Four of these in each two-footed walking toy, 240,000 a year, carry its legs round on a 5.5 mm throw at 27 rpm. The shaft is 4.2 mm across with a flat 1.2 mm from its axis, and projects 2.8 mm from the frame's boss; the leg begins 3.3 mm from that boss, with an eye 7 mm long whose bore narrows from 4.25 mm at its ends to 4.18 in the middle. One leg at times bears the whole 0.67 N, acting 33 mm to its side, and two cranks share that moment; a child fits crank and leg by pushing, and the leg must come off again.

The crank must grip the shaft, let the leg turn freely and still release it, so it needs a springy plastic: ABS, moulded in one piece.

The arm is 3 mm thick, leaving 0.2 mm to the boss and 0.1 to the leg. Its D-shaped hole has crush ribs that push the shaft onto its flat, so the crank can't be pressed on at a wrong angle.

The pin is 4 mm across. Two barbs, 4.8 mm over their tips, sit 7.4 mm up and leave the eye 0.4 mm of end play. The sideways moment is greatest at the root, so the slit begins only 1.6 mm above the arm and the pin below it is solid. That still leaves 5.8 mm of prong, and each closes about 0.3 mm to pass the eye.

Core blades pass through the arm and form the barbs' square undersides, so the mould needs no slides. To free the leg, the tips are pinched together.

The part in OpenSCAD (millimetres):

```openscad
// Walker crank. Z is the shaft's axis and points away from the frame; Z = 0 is the arm's outer face, 3.2 mm from the frame's boss.

$fn = 96;
eps = 0.01;

TIGHT = 0.1;  // a press fit is this much larger than its hole, measured over the crush ribs
RIB_WIDTH = 0.3;  // a crush rib
RIB_ROOM = 0.16;  // the clearance between the ribs
LEAD_IN = 0.3;
BARB = 0.4;
// the barbs are narrow, so that they pass the hole well before the slit shuts
BARB_LENGTH = 1.3;
BARB_WIDTH = 1.8;
SLIT = 1.4;

AXLE_D = 4.2;
AXLE_FLAT = 1.2;
THROW = 5.5;
CRANK_THICK = 3;
CRANK_HUB_R = 3.5;
CRANK_PIN = 4.6;
WALKER_EYE = 7;
WALKER_PIN = 4;
WALKER_PIN_SOLID = 1.6;
WALKER_END_PLAY = 0.4;

function polar(radius, angle, about = [0, 0]) =
    about + radius * [cos(angle), sin(angle)];

// The points of an arc between two angles.
function bow(radius, start, end, about = [0, 0]) =
    let (steps = ceil((end - start) / 2))
    [for (k = [0:steps]) polar(radius, start + (end - start) * k / steps, about)];

// A circle with four crush ribs whose crests lie on the diameter crest.
module ribbed_outline(body, crest) {
    land = RIB_WIDTH / crest * 180 / PI;
    foot = (RIB_WIDTH + RIB_ROOM) / body * 180 / PI;
    polygon([
        for (turn = [45:90:315])
            each concat(
                bow(crest / 2, turn - land, turn + land),
                bow(body / 2, turn + foot, turn + 90 - foot)
            )
    ]);
}

// The outline of a hole that grips a plain pin of that size.
module ribbed_hole(d) {
    ribbed_outline(d + RIB_ROOM, d - TIGHT);
}

// The D-shaped hole that is pressed on a shaft's end: two crush ribs push the shaft onto its flat, which is toward +Y.
module flatted_hole() {
    intersection() {
        ribbed_hole(AXLE_D);
        translate([-AXLE_D, -AXLE_D])
            square([2 * AXLE_D, AXLE_D + AXLE_FLAT - TIGHT / 2]);
    }
}

// The way of the two core blades that form the undersides of an upright snap pin's barbs.
module barb_room(d) {
    for (s = [-1, 1])
        translate([s * (d / 2 + 0.3), 0])
            square([1.6, BARB_WIDTH + 0.2], center = true);
}

// A split pin along the mould's pull, on a plate between the levels floor and base.
// Its slit ends the length solid above the plate.
module upright_snap_pin(d, floor, base, grip, slit, solid) {
    top = grip + BARB_LENGTH;
    difference() {
        union() {
            rotate_extrude()
                polygon([[0, floor], [d / 2, floor], [d / 2, top - LEAD_IN], [d / 2 - LEAD_IN, top], [0, top]]);
            intersection() {
                rotate_extrude()
                    polygon([[0, grip], [d / 2 + BARB, grip], [d / 2 + BARB, grip + 0.3], [d / 2 - LEAD_IN, top], [0, top]]);
                translate([-d, -BARB_WIDTH / 2, grip - 1])
                    cube([2 * d, BARB_WIDTH, BARB_LENGTH + 2]);
            }
        }
        rotate([90, 0, 0])
            linear_extrude(height = d + 2 * eps, center = true)
                offset(r = 0.5) offset(delta = -0.5)
                    polygon([
                        [-slit / 2, base + solid],
                        [slit / 2, base + solid],
                        [slit / 2 + 0.1, grip + 2],
                        [-slit / 2 - 0.1, grip + 2]
                    ]);
    }
}

module crank_arm(d, grip, slit, solid) {
    translate([0, 0, -CRANK_THICK])
        linear_extrude(height = CRANK_THICK)
            difference() {
                polygon(concat(
                    bow(CRANK_HUB_R, 174, 366),
                    bow(CRANK_PIN / 2 + 0.6, 6, 174, [0, THROW])
                ));
                flatted_hole();
                // a window under each barb
                translate([0, THROW])
                    barb_room(d);
            }
    translate([0, THROW, 0])
        upright_snap_pin(d, -CRANK_THICK, 0, grip, slit, solid);
}

crank_arm(WALKER_PIN, WALKER_EYE + WALKER_END_PLAY, SLIT, WALKER_PIN_SOLID);
```
